A puzzle cube of 57 mm and 110 g rests in this cradle, which turns the cube's lowest layer, 19 mm high, against up to 0.12 N m while the layers above are held. The axis leans back 15°. Between turns a lever 12 mm wide rises through the floor, at least 20 mm from the axis, on whichever side faces the rear, and tips the cube over the front rim; the cube then slides back and must find its seat. Heights are from the underside. A self-adhesive film, 0.6 mm thick, covers the floor, and its top is 6 mm up. The layer holder comes down to about 27 mm, and fixed parts stand 58 mm from the axis. A stem enters from below with an 11.8 mm spigot and crossed ribs, 16.8 x 2.8 mm on the diagonals, 5.2 mm high. Ten a year.

The cradle has to grip one layer firmly and still let a tumbling cube in. It is a PETG print, made on its large lower face.

The pocket is 58.5 mm square, 0.75 mm clear on each side. Its straight walls rise 11 mm above the film, high enough that a lifted cube tips instead of climbing out. Above that they flare to 76 mm at the rim, 21 mm up, and guide the cube home. The rim stays 4 mm below the top of the turned layer.

Torque acts near the cube's corners, so only four corner posts remain. The gaps between them, 32 mm wide at the floor and 46 mm at the rim, let the lever pass. Buttresses back the 2.25 mm walls.

The floor has four slots, 16 mm wide, so the lever finds one at every quarter turn. The rim's rounded corners swing on 55 mm, 3 mm inside the fixed parts. The keyed hole in the floor takes the stem, which is glued.

CAD program (CadQuery, mm):

```python
"""Cradle."""

import cadquery as cq

CRADLE_Z, CRADLE_FLOOR_Z, CRADLE_WALL_Z, CRADLE_RIM_Z = 6, 12, 19, 27
POCKET, CRADLE_BODY, CRADLE_RIM, CRADLE_LIP = 58.5, 63, 80, 2
CRADLE_BUTTRESS, CRADLE_CORNER = (71, 59, 2), (1.5, 4)
CRADLE_GAP = (32, 46)
POCKET_WALL_Z = 23  # high enough that the cube tips before it climbs
LEVER_SLOT, LEVER_SLOT_START = 16, 20
LINER_THICK = 0.6
SPIGOT_D = 12
RIB_WIDTH = 3
RIB_SPAN = 17
LIP_Y = CRADLE_RIM / 2 - CRADLE_LIP


def rounded_square(size, radius, z):
    return cq.Sketch().rect(size, size).vertices().fillet(radius).moved(cq.Location((0, 0, z)))


floor, wall, rim = (z - CRADLE_Z for z in (CRADLE_FLOOR_Z - LINER_THICK, CRADLE_WALL_Z, CRADLE_RIM_Z))

cradle = (
    cq.Workplane("XY")
    .placeSketch(
        rounded_square(CRADLE_BODY, CRADLE_CORNER[0], 0),
        rounded_square(CRADLE_BODY, CRADLE_CORNER[0], wall - 2),
        rounded_square(CRADLE_RIM, CRADLE_CORNER[1], rim - 0.8),
        rounded_square(CRADLE_RIM, CRADLE_CORNER[1], rim),
    )
    .loft(ruled=True)
)

# buttresses under the flared lips
length, width, radius = CRADLE_BUTTRESS
buttress = (
    cq.Workplane("XY")
    .box(length, width, wall + 3, centered=(True, True, False))
    .edges("|Z")
    .fillet(radius)
)
cradle = cradle.union(buttress.union(buttress.rotate((0, 0, 0), (0, 0, 1), 90)))

pocket = (
    cq.Workplane("XY", origin=(0, 0, floor))
    .rect(POCKET, POCKET)
    .workplane(offset=POCKET_WALL_Z - CRADLE_Z - floor)
    .rect(POCKET, POCKET)
    .workplane(offset=rim - (POCKET_WALL_Z - CRADLE_Z))
    .rect(2 * LIP_Y, 2 * LIP_Y)
    .loft(ruled=True)
)
cradle = cradle.cut(pocket)

# gaps between the four corner posts
low, top = CRADLE_GAP[0] / 2, CRADLE_GAP[1] / 2
for plane in ("XZ", "YZ"):
    gap = (
        cq.Workplane(plane)
        .polyline([(-low, floor), (low, floor), (low, wall - 2), (top, rim), (-top, rim), (-low, wall - 2)])
        .close()
        .extrude(CRADLE_RIM, both=True)
    )
    cradle = cradle.cut(gap)

# slots that the lever rises through
lever_slots = (
    cq.Sketch()
    .parray(LEVER_SLOT_START + CRADLE_BODY / 4, 0, 360, 4)
    .rect(CRADLE_BODY / 2, LEVER_SLOT)
    .reset()
    .vertices()
    .fillet(3)
)
cradle = cradle.cut(cq.Workplane("XY").placeSketch(lever_slots).extrude(floor))

ribbed_spigot = cq.Workplane("XY").circle(SPIGOT_D / 2).extrude(floor)
for turn in (45, 135):
    rib = cq.Workplane("XY").box(RIB_SPAN, RIB_WIDTH, floor, centered=(True, True, False))
    ribbed_spigot = ribbed_spigot.union(rib.rotate((0, 0, 0), (0, 0, 1), turn))
cradle = cradle.cut(ribbed_spigot)

result = cradle
```
